Seal the battery bay of a robotic mower against hose jets and wet grass. The bay opens downward and is closed by a screwed hatch.
1. Bay mouth: 154 × 45.8 mm, corner radius 6.
2. Hatch: 176 × 80 mm, corner radius 10, centred on the mouth.
3. Six collars, 7.5 mm across, stand on the hatch at x = −66, 0 and 66, y = ±33 from the centre. They meet the bay's face and hold the gap at 1.3 mm.
4. The hatch is plastic and should not be bowed by the seal.
5. It is opened for each battery change, so the seal must recover.

A plastic hatch on six screws wants a soft seal. Solid rubber would push it into a bow between the screws. Closed-cell EPDM foam needs little force, takes up no water and stands weather. It is cut from sheet on a steel-rule die, which is a cheap tool for a flat shape.

The sheet is 2 mm thick. The collars stop it at 1.3 mm, a squeeze of 35%: enough to follow uneven mouldings without crushing the cells.

The outside follows the hatch. The opening is 155 × 46.8 mm, so the foam stays 0.5 mm clear of the mouth. Holes of 7.7 mm pass the collars. Between each hole and the bay 5.7 mm of foam remains, so water that comes in along a screw is still outside the seal.

The model, in build123d:

```python
"""Hatch gasket."""

from build123d import *

BAY_Y = 52
BAY = (154, 45.8, 6)
HATCH, HATCH_SCREWS = (176, 80, 10), tuple((x, BAY_Y + dy) for x in (-66, 0, 66) for dy in (-33, 33))
HATCH_COLLAR = 7.5
FOAM_T = 2

with BuildPart() as gasket:
    with BuildSketch():
        RectangleRounded(*HATCH)
        RectangleRounded(BAY[0] + 1, BAY[1] + 1, BAY[2], mode=Mode.SUBTRACT)
        with Locations(*[(x, y - BAY_Y) for x, y in HATCH_SCREWS]):
            Circle(HATCH_COLLAR / 2 + 0.1, mode=Mode.SUBTRACT)
    extrude(amount=FOAM_T)

result = gasket.part
```
